This is one side of the housing of a forklift-mounted sheet lifter; it ties the tilt hinge to the rear anchor of a tilt actuator. From the hinge axis, with x rearward and z up, a hinge bush of 34 mm outside diameter sits at (0, 0), and a 38 mm cross bar that anchors the actuator is welded in at (452, 149). The part stands on a floor plate whose top is at z −18 and whose front edge is at x 96. Cross walls meet it at x 104 to 112 and 472 to 480, and a lid lies level on it at z 174. A 6 mm lead in a grommet for a 12 mm hole enters at (458, 4). The actuator pulls up to 16 kN and runs 16 mm outside the part's inner face. Head and load hang up to 4.7 kN on the hinge. Sixty a year.

The actuator's pull closes on itself through this plate: forward at the bar, rearward at the hinge. One flat piece of S355 carries that without a joint. It is laser-cut 10 mm thick, which leaves 6 mm to the actuator.

Ahead of the floor plate the outline narrows to a nose of 30 mm radius round the hinge, with 13 mm of steel left round the bush. Its upper edge slopes up to z 121 at x 96. There the section is 151 mm high. The pull acts 45 mm below its middle and the weight 96 mm ahead, about 1.2 kN m together; with the direct push that gives about 40 MPa. The bush presses on its seat with 16,000 / (34 × 10) = 47 MPa.

The bar's hole is 38.3 mm, so the bar slides in before welding. The bush's seat is bored after welding, since heat would move it. The lower edge steps up to −18 where the floor begins.

The model, in CadQuery:

```python
"""Side plate, drawn lying flat. The origin is the tilt axis at the inner face; y is the height, called z in the text above, and z runs outward through the thickness."""

from math import acos, atan2, cos, hypot, sin
import cadquery as cq

RING_H = 54
SEAT_DEPTH = 2
RING_GAP = RING_H - 2 * SEAT_DEPTH
TABLE_T = 15
WALL_T = 8
WALL_X = 56
TILT_X, TILT_Z, NOSE_R = 264, 356, 30
SIDE_T = 10
BUSH_D = 34
SWING_X = 680
BASE_TOP = 273
FLOOR_Z = BASE_TOP + RING_GAP + TABLE_T
HOUSING_TOP = 530
HOUSING_FRONT = 360
NOSE_TOP = 477
REAR_X = SWING_X + WALL_X
FLOOR_X = 360
LEAD_X, LEAD_Z, LEAD_HOLE = 722, 360, 12
PIVOT_X = 716
PIVOT_Z = 505
BAR_D = 38

at = lambda x, z: (x - TILT_X, z - TILT_Z)
rear, corner = REAR_X + WALL_T, at(HOUSING_FRONT, NOSE_TOP)
touch = atan2(corner[1], corner[0]) + acos(NOSE_R / hypot(*corner))
tangent = (NOSE_R * cos(touch), NOSE_R * sin(touch))

side = (
    cq.Workplane("XY")
    .polyline([
        (0, -NOSE_R),
        at(FLOOR_X, TILT_Z - NOSE_R),
        at(FLOOR_X, FLOOR_Z),
        at(rear, FLOOR_Z),
        at(rear, HOUSING_TOP),
        at(HOUSING_FRONT, HOUSING_TOP),
        corner,
        tangent,
    ])
    .threePointArc((-NOSE_R, 0), (0, -NOSE_R))
    .close()
    .moveTo(0, 0).circle(BUSH_D / 2)
    .moveTo(*at(PIVOT_X, PIVOT_Z)).circle((BAR_D + 0.3) / 2)
    .moveTo(*at(LEAD_X, LEAD_Z)).circle(LEAD_HOLE / 2)
    .extrude(SIDE_T)
)

result = side
```
